When the granulator's feed box shuts, a key on it must enter a safety switch on the chamber. Please design the piece that carries the key, 300 a year.

Measure from the middle of the switch's slot, at its top face. The slot is 20 x 4 mm, the key's blade 16 x 3 mm, and it reaches 21 mm in. The box's hinge lies level with the datum, 388 mm away along the slot's length.

An upright steel plate of the box's frame runs parallel to the slot, with its face 23.5 mm to one side. It starts at datum level, and its free edge is 38 mm from the datum, away from the hinge. The key's block is 44 x 14 mm and 10 mm high, has two M5 threads 30 mm apart in its top, and hangs 1 mm above the switch. Allow for 2 mm of misalignment between plate and slot. The only load is the key sliding in and out.

A flat tab is enough, since the key's block hangs from a level face beside an upright plate. It is laser-cut from 5 mm mild steel, welded to the frame's plate along one 63 mm edge, and powder-coated with the frame.

The two screw holes are slots, 5.5 mm wide and 9.5 mm long, and run across the blade. In that direction the blade has only 0.5 mm of room on each side, so that is where the key must be set. Along the slot it has 2 mm each way. The hinge's arc uses little of this: 21² / (2 × 388) = 0.6 mm.

The tab reaches 35.5 mm from the plate, 12 mm past the slot's middle. The block's edge comes to 7 + 2 = 9 mm at the end of its setting, so it always seats fully. The two free corners are rounded to 3 mm.

The part in FreeCAD (millimetres):

```python
"""Key tab. Its origin lies on its underside, 11 mm above the brief's datum; the switch key's length runs along x."""

import FreeCAD as App
import Part
from FreeCAD import Vector

CHAMBER_L = 270
END_T = 22
END_X = CHAMBER_L / 2 + END_T
COLLAR_END_T = 10
EAR_Y = -234
COLLAR_PLAY = 0.5
BOX_X = 143
COLLAR_X = BOX_X + COLLAR_PLAY
SWITCH = (52, 80, 30)
SWITCH_PLATE_T = 5
BOX_SWITCH_Y = -196
KEY_HOLES, KEY_TAB, KEY_TAB_T = (-15, 15), (26, 12), 5
KEY_SETTING = 2  # each way, to line a key up with its switch
CLEAR = {3: 3.4, 4: 4.5, 5: 5.5, 6: 6.6, 8: 9, 10: 11, 12: 13.5}


def key_slots(t):
    r = CLEAR[5] / 2
    v = KEY_SETTING
    slots = []
    for u in KEY_HOLES:
        wire = Part.Wire([
            Part.LineSegment(Vector(u + r, -v, 0), Vector(u + r, v, 0)).toShape(),
            Part.Arc(Vector(u + r, v, 0), Vector(u, v + r, 0), Vector(u - r, v, 0)).toShape(),
            Part.LineSegment(Vector(u - r, v, 0), Vector(u - r, -v, 0)).toShape(),
            Part.Arc(Vector(u - r, -v, 0), Vector(u, -v - r, 0), Vector(u + r, -v, 0)).toShape(),
        ])
        slots.append(Part.Face(wire).extrude(Vector(0, 0, t)))
    return slots


BOX_KEY_X = -END_X - SWITCH_PLATE_T - SWITCH[2] / 2

reach = -COLLAR_X - COLLAR_END_T - BOX_KEY_X
x0 = EAR_Y - BOX_SWITCH_Y + 1
tab = Part.makeBox(KEY_TAB[0] - x0, KEY_TAB[1] + reach, KEY_TAB_T, Vector(x0, -reach, 0))
corners = [
    e for e in tab.Edges
    if abs(e.CenterOfMass.y - KEY_TAB[1]) < 1e-3 and abs(e.CenterOfMass.z - KEY_TAB_T / 2) < 1e-3
]
tab = tab.makeFillet(3, corners)
for slot in key_slots(KEY_TAB_T):
    tab = tab.cut(slot)

result = tab
Part.show(result)
```
